This lid closes a hand-changed drone battery, 100,000 a year. Measure in mm from the tray's origin: y toward the contacts, z up.

- Tray: rim at z 1, y -29.3 to 22.1. Four catch arms stand on it at y -15.3 and 9, x ±11.5 to ±12.55, 5.6 wide at the rim. Their barbs reach in to x ±11.05, undersides at z 5.8.
- Pouch cell: 22 wide, top at z 5.2, shoulders rounded to 2.5, front end at y 15.6. A 0.5 insulator covers that end, and ribs must bear on it to keep the cell off the board's solder joints. Foam 1 thick covers the rear end, at y -27.4, up to z 3.5, and the lid's rear wall must squeeze it to hold the cell forward. The lid may touch the cell nowhere else, and it needs 0.4 above it to swell.
- A board 22.4 wide and 0.8 thick stands across at y 17.2, up to z 5.5, with a receptacle 9.2 wide reaching z 3.6 at the front.
- Guides in the drone run at z 7, over the lid's edges.
- Tail cap: hook 5.4 wide, inner face z 7.5, its 0.65 barb catching with a face at y -28.05 that looks to the tail. A latch tongue at z 9.9 must be stopped before it bends more than 0.6 at y -25.

Height is the tight dimension: the cell ends at z 5.2 and the guides start at z 7. I put the top at z 6.8, sink it by 0.12 mm over the cell and make the roof 1 mm thick there, which leaves 0.48 mm for swelling. ABS, injection moulded, holds such walls and draws straight off its core.

The tray's arms lie in notches with 0.2 mm of play beside them, and their barbs hook over four ledges just under the roof. The ledges reach in over the pouch's shoulders. With a square corner they would come within 0.04 mm of it, so I bevel them by 0.5 mm, which gives 0.36 mm.

Ribs hang down to keep the board upright and the cell off its solder joints, and the front wall is cut out for the receptacle. The rear wall's inside, at y -28.1, squeezes the cell's foam from 1 to 0.7 mm. The front edge is bevelled 0.8 mm to lead the battery in. At the rear a ridge, its crest at z 7.4, takes the tail cap's hook, and a post stops the latch tongue. The roof has seventy 1.4 mm vent holes.

The model, in CadQuery:

```python
"""Battery lid."""

import math
import cadquery as cq

WALL = 1.0
DRAFT = 0.6
SIDES = (1, -1)
SHUT_OFF = 3  # the lean of faces where a mould's halves shut on each other
SHUT_LEAN = math.tan(math.radians(SHUT_OFF))
GAP = 0.1
RAIL_X = 13.2
LEAD_IN = 0.8
BOX_Y, BOX_Z, BOX_SEAM, BOX_END = (-29.3, 22.1), (-4.7, 6.8), 1, 1.2
TRAY_X = 13
LID_X = 12.5
BOX_INSIDE = 11.5
CATCH_Y, CATCH_W, CATCH_LEDGE = (-15.3, 9), 5.6, 5.8  # an arm's width at the seam
CATCH_PLAY = 0.2
LEDGE_BEVEL = 0.5  # keeps the lid's catch ledges off the pouch's shoulders
HOLE_D, HOLE_PITCH, HOLE_COUNT, HOLE_Y = 1.4, (2.95, 3.8), (7, 10), -5.2
CELL_FRONT = 15.6
CELL_INSULATOR = (22, 8.4, 0.5)
TAB_W = 3
CELL_STOP_Y = CELL_FRONT + CELL_INSULATOR[2]
CELL_STOP_H = 1.3
CAP_HOOK_W = 5.4
CAP_WINDOWS = [(7.5, 5.8), (-6.6, -4.9)]
TONGUE_Z = (9.9, 11)
LATCH_ROOT_Y = -33.6
LATCH_ANGLE = 3.6
LATCH_STOP_W, LATCH_STOP_Y = 3, (-26.3, -24.6)
BOARD_T = 0.8
GUARD_Y = 17.2
GUARD_X = 11.2
TAB_PADS = [(s * 8.4, -0.9) for s in SIDES]
SOCKET_X = 4.6
SOCKET_H = 5.2


def block(x, y, z, taper=0):
    """A block between two values on each axis; with taper it narrows from its root z[0] to its tip z[1]."""
    return (
        cq.Workplane("XY", origin=(sum(x) / 2, sum(y) / 2, z[0]))
        .rect(x[1] - x[0], y[1] - y[0])
        .extrude(z[1] - z[0], taper=taper)
    )


def wedge(x, y, z, drafts):
    """A block that narrows from its root z[0] to its tip z[1]: its two x sides by their drafts, its y sides as a shut-off does."""
    def outline(span, angles):
        low, high = (abs(z[1] - z[0]) * math.tan(math.radians(angle)) for angle in angles)
        return [(span[0], z[0]), (span[1], z[0]), (span[1] - high, z[1]), (span[0] + low, z[1])]
    return prism("YZ", outline(y, (SHUT_OFF, SHUT_OFF)), x).intersect(
        prism("XZ", outline(x, drafts), (-y[1], -y[0]))
    )


def prism(plane, points, span):
    """A polygon on a plane, drawn out between two distances from it."""
    return (
        cq.Workplane(plane)
        .workplane(offset=span[0])
        .polyline(points)
        .close()
        .extrude(span[1] - span[0])
    )


def about(middle, width):
    return middle - width / 2, middle + width / 2


def both(shape):
    return shape.mirror("YZ", union=True)


def box_outline(half, z, taper, inside=False):
    """The cartridge in plan, from z[0] to z[1]; its front corners lead it into the frame."""
    y = (BOX_Y[0] + BOX_END, BOX_Y[1] - BOX_END) if inside else BOX_Y
    corner = 0.4 if inside else 1
    return (
        cq.Workplane("XY", origin=(0, 0, z[0]))
        .polyline([
            (-half, y[0]),
            (half, y[0]),
            (half, y[1] - corner),
            (half - corner, y[1]),
            (corner - half, y[1]),
            (-half, y[1] - corner),
        ])
        .close()
        .extrude(z[1] - z[0], taper=taper)
    )


def box_lead_in(face):
    """The bevel along the nose's edge on that face."""
    return prism("YZ", [(BOX_Y[1] - LEAD_IN, face), (BOX_Y[1], face - LEAD_IN), (BOX_Y[1], face)], (-RAIL_X, RAIL_X))


def box_vents():
    return (
        cq.Workplane("XY", origin=(0, HOLE_Y, BOX_Z[0] - 1))
        .rarray(*HOLE_PITCH, *HOLE_COUNT)
        .circle(HOLE_D / 2)
        .extrude(BOX_Z[1] - BOX_Z[0] + 2)
    )


def socket_mouth():
    """Widest at the seam."""
    top = BOX_SEAM + (SOCKET_H + 0.2) / 2
    return block(about(0, 2 * SOCKET_X + 0.5), (BOX_Y[1] - 2, BOX_Y[1] + 1), (BOX_SEAM, top), SHUT_OFF)


def cap_ridge(window, face):
    """The ridge along the cartridge's rear edge that a hook of the tail cap snaps over."""
    crest = window[0] - GAP
    return prism(
        "YZ",
        [
            (BOX_Y[0] + 0.1, face * 0.9),
            (BOX_Y[0] + 0.1, crest - 0.4),
            (BOX_Y[0] + 0.6, crest),
            (BOX_Y[0] + 1.1, crest),
            (BOX_Y[0] + 1.1, face * 0.9),
        ],
        about(0, CAP_HOOK_W),
    )


def latch_stop(face):
    """A post that a latch's tongue lands on once its barb is free, so that a hard pinch can't overbend it."""
    top = TONGUE_Z[0] - (LATCH_STOP_Y[1] - LATCH_ROOT_Y) * math.tan(math.radians(LATCH_ANGLE)) - 0.05
    return block(about(0, LATCH_STOP_W), LATCH_STOP_Y, (face - 0.4, top), 1)


def board_slots(z):
    """Ribs on both sides of the protection board, and one across. The cell's insulator bears on the rear ones, which keep it off the solder joints."""
    across = block(
        about(0, 2 * TAB_PADS[0][0] - TAB_W - 1),
        (CELL_STOP_Y, CELL_STOP_Y + WALL),
        (z[0], z[0] + math.copysign(CELL_STOP_H, z[1] - z[0])),
        DRAFT,
    )
    return [across] + [
        both(block((GUARD_X - 0.9, BOX_INSIDE + 0.5), (y, y + WALL), z, DRAFT))
        for y in (CELL_STOP_Y, GUARD_Y + BOARD_T + GAP)
    ]


def catch_span(y, z, play=0):
    """A catch arm's two edges at one height. They lean with the steel that forms its barb"""
    return about(y, CATCH_W + 2 * play - 2 * SHUT_LEAN * (z - BOX_SEAM))


def catch_notch(y):
    return wedge((BOX_INSIDE - 0.15, TRAY_X + 1), catch_span(y, BOX_SEAM, CATCH_PLAY), (BOX_SEAM, CATCH_LEDGE - GAP), (DRAFT, SHUT_OFF))


def catch_rebate(y):
    return block((BOX_INSIDE - 0.6, TRAY_X + 1), catch_span(y, CATCH_LEDGE - GAP, CATCH_PLAY), (CATCH_LEDGE - GAP, BOX_Z[1]))


field = BOX_Z[1] - 0.12
(inner, outer), (root, tip) = (BOX_INSIDE - 1.5, BOX_INSIDE + 0.5), (field - 0.5, CATCH_LEDGE - GAP - 0.95)
ledge = [(inner, root), (inner, tip + LEDGE_BEVEL), (inner + LEDGE_BEVEL, tip), (outer, tip), (outer, root)]

part = (
    box_outline(LID_X + 0.04, (BOX_SEAM, BOX_Z[1]), DRAFT)
    .cut(box_outline(BOX_INSIDE + 0.04, (BOX_SEAM, field - WALL), DRAFT, inside=True))
    .cut(block((-10.3, 10.3), (BOX_Y[0] + 2, BOX_Y[1] - 2), (field, BOX_Z[1])))
)
for y in CATCH_Y:
    part = (
        part.union(both(prism("XZ", ledge, about(-y, CATCH_W + 2))))
        .cut(both(catch_notch(y)))
        .cut(both(catch_rebate(y)))
    )
for rib in board_slots((field - WALL, BOX_SEAM + 1.5)):
    part = part.union(rib)

result = (
    part.union(cap_ridge(CAP_WINDOWS[0], BOX_Z[1]))
    .union(latch_stop(BOX_Z[1]))
    .cut(box_vents())
    .cut(socket_mouth())
    .cut(box_lead_in(BOX_Z[1]))
)
```
